- Covers the first six turns of a foil winding, bonds them, and gives the air-duct spacers a firm seat.
- Inside: the foil section, 216.4 × 136.4 mm with 15.7 mm corners, 420 mm tall.
- Outside, narrow faces: upright spacers 10 mm wide, 45 mm apart.
- Outside, wide faces: the next foil section lies directly on the sheet.
- The foil continues outward at full height through the middle of one wide face; allow at least 30 mm of width there.
- The coil is 440 mm tall, centred on the foil.
- Heat: 220 °C class, varnished and baked.
- 1200 a year.

The sheet has to wrap a finished foil section yet let the same foil pass through it. It is aramid with heat-set adhesive, laid on at the winding machine, so the bake bonds it to foil and spacers.

At 0.8 mm it spreads the spacers' narrow contact over the foil, and adds only that much to each wide face.

One wide face has an opening 40 mm wide and 420 mm tall, as tall as the foil. The conductor can step out there without a fold. The sheet itself is 440 mm tall, so 10 mm remains above and below the opening and closes the ring. The narrow faces stay whole, since the spacers bear there.

The model, in CadQuery:

```python
"""Secondary layer sheet."""

import cadquery as cq

LEG = 110
STACK = 152
WRAP_THICK = 0.5
WINDING_HEIGHT = 420
MARGIN = 10
COIL_HEIGHT = WINDING_HEIGHT + 2 * MARGIN
TUBE_PLAY, TUBE_RADIUS = 1, 4
WEDGE_HEEL = 6
WEDGE_TIP = 1
PACKING = 3
DUCT = 10
LAYER_SHEET = 0.8
CROSSOVER = 40
SIX_TURNS, SEVEN_TURNS, PRIMARY_BUILD = 9.2, 11.2, 15  # sections of the foil and half a primary, with the aramid between their layers
SHIELD_THICK = 0.3
SEAM_THICK = 0.5
BAND_THICK = 1
COIL_BUILD = (
    ("tube", PACKING + WEDGE_HEEL + WEDGE_TIP, TUBE_PLAY, 2.5),
    ("inner secondary", DUCT, 0, SIX_TURNS),
    ("secondary sheet", 0, 0, LAYER_SHEET),
    ("middle secondary", DUCT, 0, SIX_TURNS),
    ("middle sheet", 0, 0, LAYER_SHEET),
    ("outer secondary", DUCT, 0, SEVEN_TURNS),
    ("inner barrier", DUCT, 0, 1.5),
    ("shield", 0, 0, SHIELD_THICK),
    ("outer barrier", SEAM_THICK + SHIELD_THICK, 0, 1.5),
    ("inner primary", 0, 0, PRIMARY_BUILD - LAYER_SHEET),
    ("primary sheet", 0, 0, LAYER_SHEET),
    ("outer primary", DUCT, 0, PRIMARY_BUILD),
    ("band", 0, 0, BAND_THICK),
)


def coil_layers():
    x, y, radius, layers = STACK / 2 + WRAP_THICK, LEG / 2 + WRAP_THICK, TUBE_RADIUS - TUBE_PLAY, {}
    for name, duct, side, wall in COIL_BUILD:
        x, y, radius = x + duct, y + side, radius + side
        layers[name] = (x, y, radius, wall)  # inside half sizes and corner radius
        x, y, radius = x + wall, y + wall, radius + wall
    return layers


LAYER = coil_layers()


def coil_layer(name, height, lift=0):
    """A ring of the coil's build; lift brings its front forward."""
    x, y, radius, wall = LAYER[name]
    inside = cq.Workplane("XY").box(2 * x, 2 * y, height).edges("|Z").fillet(radius)
    return (
        cq.Workplane("XY")
        .box(2 * (x + wall) + lift, 2 * (y + wall), height)
        .edges("|Z")
        .fillet(radius + wall)
        .translate((lift / 2, 0, 0))
        .cut(inside)
    )


def crossover(sheet, height):
    """Where the conductor passes through the lap of a layer sheet, up from the winding's bottom."""
    x, y, radius, wall = LAYER[sheet]
    return (
        cq.Workplane("XY")
        .box(CROSSOVER, LAYER_SHEET, height)
        .translate((0, y + LAYER_SHEET / 2, (height - WINDING_HEIGHT) / 2))
    )


name = "secondary sheet"
conductor_height = WINDING_HEIGHT

result = coil_layer(name, COIL_HEIGHT).cut(crossover(name, conductor_height))
```
